Three of these hatches close the service openings in a robot's bell-shaped base and continue its skin; they carry no load beyond knocks, see coolant splashes indoors, and 600 are needed a year. Each sits on a flat seat centred 89 mm from the bell's axis and 75 mm above its foot, leaning in 10° at the top, with half widths of 70 mm at 66 mm below centre, 67 at 15 below, 57 at 30 above and 47 at 62 above; these are the corners of its outline, rounded to 8 mm at the bottom and top and to 200 mm between. The bell's radius is 125 mm at 30 mm height, 120 at 66, 107 at 104 and 95 at 138; M3 threads 7 mm deep lie at (±57, -50) and (±44, 35) on the seat, and a 3 mm foam gasket between must end up 2 mm thick.

Six hundred alike a year justify a mould, and PC-ABS takes knocks. The hatch is a shell with a 2.8 mm wall whose outer face follows the bell. It stands 0.4 mm inside the seat's edge, and its sides have 1.5 % draft.

The gasket's squeeze should not depend on how hard someone tightens the screws. So four bosses end in 7 mm feet that reach 2 mm past the rim, through the foam, and stand on the metal.

The screw heads sit in 6 mm wells, 5 mm above the seat. That makes an M3 x 10 right everywhere, with 5 mm in the thread, although the shell's height varies. Pins in the cavity form these bores. A 16 mm wide slot at the lower edge takes a flat tool, because the gasket may stick.

The part in build123d (millimetres):

```python
"""Base hatch. Each boss stands on the base through the gasket, and so sets its squeeze."""

from functools import cache
from build123d import *

SEAM_GAP = 0.4
GASKET_SQUEEZED = 2
PRY_SLOT = (16, 1.6, 2)
COVER_WALL, MOULD_DRAFT = 2.8, 0.015
FOOT_R = 126
FOOT_H = 4
BELL = [(FOOT_R, FOOT_H), (125, 30), (120, 66), (107, 104), (95, 138), (91.3, 165), (90.5, 193)]  # r, z
HATCH_SEAT = (-89, 75)
HATCH_TILT = 10
HATCH = [(70, -66, 8), (67, -15, 200), (57, 30, 200), (47, 62, 8)]  # half outline: x, y, radius
HATCH_SCREWS, HATCH_COUNTERBORE = [(side * x, y) for side in (1, -1) for x, y in ((57, -50), (44, 35))], 6
HATCH_BOSS, HATCH_FOOT, HATCH_GRIP = 10.5, 7, 5  # a screw's boss, its foot in the gasket, and the height of the head's seat
METRIC = {2: (0.4, 2.4, 3.8, 2), 2.5: (0.45, 2.9, 4.5, 2.5), 3: (0.5, 3.4, 5.5, 3), 4: (0.7, 4.5, 7, 4), 5: (0.8, 5.5, 8.5, 5), 6: (1, 6.6, 10, 6), 8: (1.25, 9, 13, 8),
          10: (1.5, 11, 16, 10)}


def take(*solids):
    add(list(solids), mode=Mode.SUBTRACT)


def block(x0, x1, y0, y1, z0, z1):
    return Solid.make_box(x1 - x0, y1 - y0, z1 - z0, Plane((x0, y0, z0)))


def rod(d, z0, z1, at=Location()):
    return Solid.make_cylinder(d / 2, abs(z1 - z0), Plane((0, 0, min(z0, z1)))).moved(at)


def spun(*runs):
    """A solid of revolution about Z. A run is a point (r, z), or a list of points that a smooth curve passes through."""
    runs = [[Vector(r, 0, z) for r, z in (run if isinstance(run, list) else [run])] for run in runs]
    edges = []
    for run, after in zip(runs, runs[1:] + runs[:1]):
        edges += [Edge.make_spline(run)] if len(run) > 1 else []
        edges += [Edge.make_line(run[-1], after[0])] if (run[-1] - after[0]).length > 1e-6 else []
    return Solid.revolve(Face(Wire(edges)), 360, Axis.Z)


def mirrored(half):
    """A whole outline, anticlockwise, from its right half listed upward."""
    return [*half, *((-x, y, r) for x, y, r in reversed(half))]


def corner_arcs(corners, grow=0):
    """A convex outline (x, y, radius), anticlockwise, grown by so much: start, end, centre and radius of each corner."""
    spots, arcs = [Vector(x, y) for x, y, _ in corners], []
    for i, (p, (_, _, r)) in enumerate(zip(spots, corners)):
        a, b = (p - spots[i - 1]).normalized(), (spots[(i + 1) % len(spots)] - p).normalized()
        out_a, out_b, radius = Vector(a.Y, -a.X), Vector(b.Y, -b.X), r and max(r + grow, 0)
        centre = p + (out_a + out_b) * ((grow - radius) / (1 + out_a.dot(out_b)))
        arcs.append((centre + out_a * radius, centre + out_b * radius, centre, radius))
    return arcs


def outline(corners, grow=0, z=0):
    """Two corners about one centre become one arc."""
    arcs, edges = [], []
    for start, end, centre, r in corner_arcs(corners, grow):
        joined = arcs and (arcs[-1][2] - start).length < 1e-6
        arcs.append((arcs.pop()[0], start, end) if joined else (start, centre + (start + end - centre * 2).normalized() * r if r else None, end))
    for (start, middle, end), after in zip(arcs, arcs[1:] + arcs[:1]):
        edges += [] if middle is None else [Edge.make_three_point_arc(start, middle, end)]
        edges.append(Edge.make_line(end, after[0]))
    return Wire(edges).moved(Pos(0, 0, z))


def tapered(corners, z0, z1, grow=0, draft=MOULD_DRAFT):
    """A prism with a mould's draft, narrower toward z1."""
    return Solid.make_loft([outline(corners, grow, z0), outline(corners, grow - draft * abs(z1 - z0), z1)], ruled=True)


def oblong(width, height, r):
    return mirrored([(width / 2, -height / 2, r), (width / 2, height / 2, r)])


def pry_slot(edge, top):
    wide, high, deep = PRY_SLOT
    return tapered(oblong(wide, 2 * high, 0), top + 20, top - deep, grow=0.3).moved(Pos(0, edge))


def hatch_frame(turn):
    return Rot(0, 0, turn) * Pos(0, *HATCH_SEAT) * Rot(90 - HATCH_TILT, 0, 0)


def bell(less=0):
    curve = [(r - less * (1.06 if 60 < z < 150 else 1), z) for r, z in BELL]
    return spun((0, FOOT_H), curve, (0, BELL[-1][1]))


def hatch_places(z):
    return [Pos(x, y, z) for x, y in HATCH_SCREWS]


@cache
def hatch_solid(wall=0):
    """Cut from the base's own outside. With wall: the room inside it."""
    solid = bell(wall).moved(hatch_frame(0).inverse()) & tapered(mirrored(HATCH), GASKET_SQUEEZED, 30, -SEAM_GAP - wall)
    if wall:
        return solid
    edge = HATCH[0][1] + SEAM_GAP
    return solid.cut(pry_slot(edge, (solid & block(-1, 1, edge, edge + 1, 0, 99)).bounding_box().max.Z))


def hatch_room():
    """What is hollow in a hatch: all but the bosses of its screws."""
    boss = spun((0, 0), (HATCH_BOSS / 2, 0), (HATCH_BOSS / 2 + 20 * MOULD_DRAFT, 20), (0, 20))
    return hatch_solid(COVER_WALL).cut(*(boss.moved(at) for at in hatch_places(0)))


def hatch_bores():
    hole, head = METRIC[3][1] / 2, HATCH_COUNTERBORE / 2
    bore = spun((0, 0), (hole, 0), (hole, HATCH_GRIP), (head, HATCH_GRIP), (head + 15 * MOULD_DRAFT, HATCH_GRIP + 15), (0, HATCH_GRIP + 15))
    return [bore.moved(at) for at in hatch_places(0)]


with BuildPart() as hatch:
    add(hatch_solid())
    take(hatch_room())
    add([rod(HATCH_FOOT, 0, GASKET_SQUEEZED, at) for at in hatch_places(0)])
    take(*hatch_bores())

result = hatch.part
```
